For a ball-shaped pet robot of 0.6 kg we need the tyre of its driven wheels, 100,000 a year, to grip wood, tile and rugs indoors. The axle runs 18.5 mm above the floor, and the hub's rim is 31 mm across and 9.1 mm wide, with six lugs spaced evenly round it, each 3 × 3 mm and 0.6 mm high; the motor can stall at 0.08 N·m, and the tyre must neither slip nor walk off. It turns in a well 14.5 mm wide, under an arch of 20 mm radius, and when the robot is knocked on its side it has to roll back up over the tyre's outer edge.

The axle height sets the outside at 37 mm as moulded. Stretched over the rim it grows to about 37.5 mm, so the axle rides 0.25 mm high. That does no harm, and the arch still clears the tread by 1.2 mm. I mould the tyre in TPE, which grips and runs on ordinary presses.

The bore is 30.4 mm, so it stretches 2% over the 31 mm rim and holds itself on. Grip alone isn't trusted with the torque: six pockets take the rim's lugs. At stall they share 0.08 / 0.0155 = 5.2 N, under 1 N each, and they also stop the tyre from creeping sideways.

The tread is 10 mm wide, which leaves room in the well. Both shoulders are rounded to 2.2 mm, since a square edge would prop the robot when it rolls back. Eight cross grooves, 1.3 mm wide and 0.7 mm deep, give edges that bite on rugs. The mould parts in the middle plane, and the soft tyre is stripped off the core's knobs.

The model, in build123d:

```python
"""Tyre. The axle is z, which runs outward from the robot's middle."""

from build123d import *

CUT = Mode.SUBTRACT
WHEEL_D = 37
TYRE_X = (28.5, 38.5)
TYRE_SHOULDER = 2.2
RIM_D = 30.4
TREAD_GROOVES = 8
TYRE_LUGS = 6
TYRE_LUG = (1.8, 3, 3)


def tyre_lugs():
    """Lugs on the rim, and their pockets in the tyre, keep it from slipping and from coming off."""
    with BuildPart() as lugs:
        with PolarLocations(RIM_D / 2, TYRE_LUGS), Locations((0, 0, sum(TYRE_X) / 2)):
            Box(*TYRE_LUG)
    return lugs.part


middle, width = sum(TYRE_X) / 2, TYRE_X[1] - TYRE_X[0]
with BuildPart() as tyre:
    with BuildSketch(Plane.XZ) as section:
        with Locations(((WHEEL_D + RIM_D) / 4, middle)):
            Rectangle((WHEEL_D - RIM_D) / 2, width)
        fillet(section.vertices().group_by(Axis.X)[-1], TYRE_SHOULDER)
    revolve(axis=Axis.Z)
    with PolarLocations(WHEEL_D / 2, TREAD_GROOVES, 180 / TREAD_GROOVES), Locations((0, 0, middle)):
        Box(1.4, 1.3, width, mode=CUT)
    add(tyre_lugs(), mode=CUT)

result = tyre.part
```
